Six of these carry a push-along toy rover, so 300,000 are needed a year. They should look like chunky, lugged planetary wheels.

Distances run outward along the axle from the wheel's inboard rim:
- The axle is 19.5 mm above the floor; the next axle is 48 mm away.
- A hub cap closes the outside and carries the wheel. Its disc, 22.8 mm across, seats at 23.9. Its stem reaches back to 5.5, where it is 5.6 mm across with a flat 2.3 mm from the axis; it widens 0.6° a side toward the disc. The wheel must turn with it.
- A fixed leg enters from inboard. Keep clear a radius of 12.5 mm up to 3 mm deep, and 9 mm up to 5.1 mm deep.
- Loads: 50 N upward at the tread, 67 N pull outward.

The leg has to reach inside, so the wheel is a cup, open inboard and drawn along its axle. ABS suits the load and takes solvent cement at the cap.

The tread is 39 mm across, as the axle height demands. Twelve broad lugs run over the shoulder, with a low rib between each two. The cup's wall is 1.6 mm. Under a lug it would be 3.3 mm and would sink, so a flute 1.1 mm deep behind each lug brings it to 2.2 mm along the tread. If the flute ran out at the shoulder, a lug would be about 3.8 mm thick beside the cap, and would sink on the face that shows. So the flute runs on under the shoulder, in to a radius of 13.5 mm, and leaves 2.5 mm below the lug's face. The thickest spot left, between the flute's end and the cap, is about 2.9 mm across.

The hub starts at 5.5 mm, 0.4 mm clear of the leg. Its bore copies the cap's stem with 0.1 mm of room a side, and the flat passes the turning force. About 1.6 mm of wall remains round it. Four spokes, 1.4 mm thick, tie the hub to the cup.

The tread has 0.6° of draft, so it is largest at the inboard rim and touches the floor there.

CAD program (CadQuery, mm):

```python
"""Wheel."""

from math import cos, radians, sin, tan
import cadquery as cq

FINE_DRAFT = 0.6
PLAY, SLIP = 0.3, 0.2  # on the diameter: room round the cap's disc, and round its stem
WHEEL_R, WHEEL_W, LUGS = 19.5, 26.5, 12
LUG_ANGLE, LOW_RIB_ANGLE, FLUTE_ANGLE = 17.5, 5.5, 10
CARCASS_R, LOW_RIB_R, SHOULDER_Z = 17.8, 18.7, 18.8
CAP_R = 11.4
CAP_SEAT_Z = 23.9
HUB_Z, HUB_D, SPOKES = 5.5, 9, 4
STEM_D, STEM_FLAT = 5.6, 2.3


def polar(r, angle):
    return (r * cos(radians(angle)), r * sin(radians(angle)))


def lean(length, angle=FINE_DRAFT):
    return length * tan(radians(angle))


def sector(r0, r1, angle, height):
    """A fan with straight sides that covers a ring from r0 to r1, raised from z = 0 with draft."""
    points = [polar(r0, -angle / 2), polar(r1, -angle / 2), polar(r1, angle / 2), polar(r0, angle / 2)]
    return cq.Workplane("XY").polyline(points).close().extrude(height, taper=FINE_DRAFT)


def turned(profile):
    """A solid of revolution about the z axis, from corners (r, height)."""
    return cq.Workplane("XZ").polyline(profile).close().revolve(360, (0, 0, 0), (0, 1, 0))


def around(body, count, start_angle=0):
    """Copies of a body, evenly spaced about the z axis."""
    return (
        cq.Workplane("XY")
        .polarArray(0, start_angle, 360, count)
        .eachpoint(lambda loc: body.val().moved(loc))
    )


def stem_form(extra=0):
    """The cap's stem, with the flat that keys it in the wheel."""
    r, flat, slope = STEM_D / 2 + extra, STEM_FLAT + extra, lean(CAP_SEAT_Z - HUB_Z)
    keyed = (
        cq.Workplane("XZ")
        .polyline([(-STEM_D, HUB_Z), (flat, HUB_Z), (flat + slope, CAP_SEAT_Z), (-STEM_D, CAP_SEAT_Z)])
        .close()
        .extrude(STEM_D, both=True)
    )
    return turned([(0, HUB_Z), (r, HUB_Z), (r + slope, CAP_SEAT_Z), (0, CAP_SEAT_Z)]).intersect(keyed)


def make_wheel():
    """A cup, open inboard at z = 0, with broad lugs that run over its shoulder and a low rib between each two."""
    seat_r, inner_r, roof = CAP_R + PLAY / 2, CARCASS_R - 1.6, CAP_SEAT_Z - 1.6
    slope = lean(SHOULDER_Z)

    lug = (
        turned([(seat_r, 0), (WHEEL_R, 0), (WHEEL_R - slope, SHOULDER_Z), (16.5, WHEEL_W - 2), (seat_r, WHEEL_W + 0.2)])
        .edges("%CIRCLE")
        .filter(lambda e: 1 < e.Center().z < WHEEL_W)
        .fillet(1)
        .intersect(sector(8, WHEEL_R + 2, LUG_ANGLE, WHEEL_W + 1))
    )
    low_rib = turned(
        [(inner_r, 0), (LOW_RIB_R, 0), (LOW_RIB_R - slope, SHOULDER_Z - 1.5), (inner_r, SHOULDER_Z + 1)]
    ).intersect(sector(15, WHEEL_R + 2, LOW_RIB_ANGLE, WHEEL_W))
    # It runs on under the shoulder, 2.5 below the lug's face, so that the lug doesn't sink beside the cap
    flute = turned(
        [(13.25, 0), (inner_r + 1.1, 0), (inner_r + 1.1 - slope, SHOULDER_Z - 1), (14.65, WHEEL_W - 3.9), (13.5, WHEEL_W - 3.4)]
    ).intersect(sector(13, WHEEL_R, FLUTE_ANGLE, WHEEL_W))

    wheel = (
        turned([(0, 0), (CARCASS_R, 0), (CARCASS_R - slope, SHOULDER_Z - 0.4), (15.3, WHEEL_W - 3.4), (seat_r + 0.3, WHEEL_W - 1.8),
                (seat_r + 0.3, CAP_SEAT_Z), (0, CAP_SEAT_Z)])
        .union(around(lug, LUGS))
        .union(around(low_rib, LUGS, 180 / LUGS))
        .cut(turned([(0, 0), (inner_r, 0), (inner_r - slope, SHOULDER_Z - 1), (14.2, roof - 0.7), (12, roof), (0, roof)]))
        .cut(around(flute, LUGS))
    )

    spoke_start, spoke_end = 3.5, inner_r + 0.6
    spoke = (
        cq.Workplane(cq.Plane((0, 0, roof + 0.5), (1, 0, 0), (0, 0, -1)))
        .center((spoke_start + spoke_end) / 2, 0)
        .rect(spoke_end - spoke_start, 1.4)
        .extrude(roof - HUB_Z - 1.5, taper=FINE_DRAFT)
        .intersect(turned([(0, 0), (inner_r + 0.5, 0), (inner_r + 0.5, SHOULDER_Z - 0.6), (14.5, roof), (12, roof + 0.4), (0, roof + 0.4)]))
    )

    hub_r = HUB_D / 2 + 0.2
    tip_r = hub_r - lean(roof + 0.5 - HUB_Z)
    hub = turned([(0, roof + 0.5), (hub_r, roof + 0.5), (tip_r, HUB_Z + 0.3), (tip_r - 0.3, HUB_Z), (0, HUB_Z)])

    return wheel.union(around(spoke, SPOKES, 180 / LUGS)).union(hub).cut(stem_form(SLIP / 2))


result = make_wheel()
```
